Please design the soft seal that keeps rain and mud out where a wheel drive passes the wall of a rover's box. Sixteen go into each rover, two stacked in each gap, so 1,600 a year.

All sizes are from the drive's axis. A gap is nominally 4.25 mm wide, and anything from 3.6 to 4.5 with the tolerances of a formed wall. A 26 mm metal cup runs through the middle, and the wall's hole round it is 27. Four metal sleeves, 5.5 mm across, run through at radius 18, at 45 degrees to the upright, in 6 mm holes. Each gap has a packing piece on one side, 43 mm across with a 10 mm ear round each sleeve. On the other side is either the wall or a plain round flange, 44 across.

Nothing turns here. The seal has to close round the sleeves as well as on the faces, because water can follow them. Squeeze should stay between 25 and 40 percent.

Two layers of 3 mm make 6 mm. In a 4.5 mm gap they are squeezed by 25 percent, in a 3.6 mm gap by 40, and at the nominal 4.25 by 29. So standard 3 mm closed-cell foam sheet covers the whole range of gaps, but only if it is a full 3 mm thick. Such sheet is commonly up to 0.4 mm thicker or thinner, and the squeeze can then be anything from 13 to 47 percent. So gauge each sheet, and pair layers that together stand one third to two thirds taller than their gap. The sheet is cut flat by laser, which needs no die and follows any outline. It must be EPDM, free of neoprene and PVC, which give off hydrogen chloride under the laser.

The ring is 44 mm across. At radius 18 a plain circle would leave little foam outside each sleeve, so I add 10 mm ears there, blended at 3 mm. Against the wall they leave 2 mm of pressed foam outside each 6 mm hole. The round flange ends 1 mm short of them, so on that side only 1 mm is pressed. That is the seal's narrowest place, and only the foam's grip on the sleeve backs it up.

The four holes are 4.9 mm, 0.6 smaller than the sleeves, so the foam grips them and stops water that creeps along the metal. The middle hole is 26.4 mm. It slides over the cup without dragging, and needs no grip, because the seal is made on the faces outside the wall's 27 mm hole.

The part in CadQuery (millimetres):

```python
"""Wall gasket. Its holes close on the sleeves, to seal round them."""

import math
import cadquery as cq

SLEEVE_GRIP = 0.6
CUP_D = 26
HOUSING_FLANGE_D = 44
HOUSING_CIRCLE = 36
HOUSING_SLEEVE_D = 5.5
SEAL_EAR_D, SEAL_EAR_BLEND = 10, 3  # packing pieces and gaskets reach round each sleeve
WALL_GASKET_T = 3


def polar(radius, angle):
    return radius * math.cos(math.radians(angle)), radius * math.sin(math.radians(angle))


HOUSING_HOLES = [polar(HOUSING_CIRCLE / 2, 45 + 90 * k) for k in range(4)]


def seal_blank(d, t):
    """A disc with an ear round each housing sleeve."""
    ears = cq.Workplane("XY").pushPoints(HOUSING_HOLES).circle(SEAL_EAR_D / 2).extrude(t)
    return (
        cq.Workplane("XY")
        .circle(d / 2)
        .extrude(t)
        .union(ears)
        .edges("|Z")
        .filter(lambda e: abs(math.hypot(e.Center().x, e.Center().y) - d / 2) < 0.01 and abs(e.Center().y) > 1)
        .fillet(SEAL_EAR_BLEND)
    )


gasket = (
    seal_blank(HOUSING_FLANGE_D, WALL_GASKET_T)
    .faces(">Z")
    .workplane(origin=(0, 0, 0))
    .hole(CUP_D + 0.4)
    .pushPoints(HOUSING_HOLES)
    .hole(HOUSING_SLEEVE_D - SLEEVE_GRIP)
)

result = gasket
```
